Design one toothed pulley for four places in a robot's wrist drives: on three servo motors and on one reducer input. Each belt is HTD 5M, 9 mm wide, and the ratios call for 24 teeth in all four places.

The shaft is 14 mm in diameter, with a seat 14 mm long. Its key is 5 mm wide and 12 mm long and stands 2 mm above the shaft. Nothing on the shaft's end holds the pulley, so it has to secure itself along the axis. The other pulley on each belt guides one edge of the belt; yours must guide the opposite edge.

The strongest motor gives 3.8 N m at its peak, and the fastest turns at about 5,000 rpm, reversing often. It runs dry under a cover. 6,000 a year.

Quick reversals favour a light pulley, so it is aluminium 6061, turned from bar with the grooves milled.

At 24 teeth the pitch radius is 19.1 mm, and 3.8 N m pulls the belt with 200 N. On the key the same torque gives 3,800 / 7 = 543 N over 12 × 2 mm, or 23 MPa, which the aluminium bears easily.

The body fills the 14 mm seat. A rim 2 mm thick and 43 mm across stands at one end only, since the other pulley guides the belt's second edge. That leaves 12 mm of toothed face for a 9 mm belt.

An M3 set screw presses on the key and holds the pulley along the shaft. Its hole opens in the bottom of a groove, midway along the pulley. A short screw sits below the groove, out of the belt's way.

The part in FreeCAD (millimetres):

```python
"""Small pulley."""

import math
import FreeCAD as App
import Part
from FreeCAD import Vector

FORE, UP = Vector(1, 0, 0), Vector(0, 0, 1)
SERVO_SHAFT = 14
BELT_PITCH = 5
SMALL_TEETH = 24
PULLEY_W = 14

KEY_W = 5
KEYWAY_DEPTH = 2.4
GROOVE_W, GROOVE_DEPTH, PULLEY_RIM = 3.2, 2.2, 2


def pulley_r(teeth):
    return teeth * BELT_PITCH / 2 / math.pi - 0.57


def pulley_profile(teeth, bore):
    """Points (r, z) of the pulley's section, with 0.3 chamfers at the bore."""
    r = pulley_r(teeth)
    return [
        (bore / 2 + 0.3, 0),
        (r + 3, 0),
        (r + 3, PULLEY_RIM),
        (r, PULLEY_RIM),
        (r, PULLEY_W),
        (bore / 2 + 0.3, PULLEY_W),
        (bore / 2, PULLEY_W - 0.3),
        (bore / 2, 0.3),
    ]


def groove(r):
    """A belt groove: a slot along the radius, centred on the pulley's rim."""
    half = GROOVE_W / 2
    x0, x1 = r - GROOVE_DEPTH + half, r + GROOVE_DEPTH - half
    z = PULLEY_RIM
    a, b = Vector(x0, -half, z), Vector(x1, -half, z)
    c, d = Vector(x1, half, z), Vector(x0, half, z)
    wire = Part.Wire([
        Part.LineSegment(a, b).toShape(),
        Part.Arc(b, Vector(x1 + half, 0, z), c).toShape(),
        Part.LineSegment(c, d).toShape(),
        Part.Arc(d, Vector(x0 - half, 0, z), a).toShape(),
    ])
    return Part.Face(wire).extrude(UP * PULLEY_W)


def pulley_blank(teeth, profile):
    points = [Vector(r, 0, z) for r, z in profile]
    section = Part.Face(Part.makePolygon(points + points[:1]))
    blank = section.revolve(Vector(0, 0, 0), UP, 360)
    tool = groove(pulley_r(teeth))
    return blank.cut([tool.rotated(Vector(0, 0, 0), UP, k * 360 / teeth) for k in range(teeth)])


def keyway(width, reach, start, end):
    return Part.makeBox(reach, width, end - start, Vector(0, -width / 2, start))


def screw_hole(teeth, bore, d):
    """The set screw's hole over the key."""
    r = pulley_r(teeth)
    return Part.makeCylinder(d / 2, r - bore / 2 + 1.5, Vector(r, 0, PULLEY_W / 2), -FORE)


teeth = SMALL_TEETH
bore = SERVO_SHAFT

part = pulley_blank(teeth, pulley_profile(teeth, bore))
part = part.cut(keyway(KEY_W, bore / 2 + KEYWAY_DEPTH, -PULLEY_W, PULLEY_W))
part = part.cut(screw_hole(teeth, bore, 3))

result = part.removeSplitter()
Part.show(result)
```
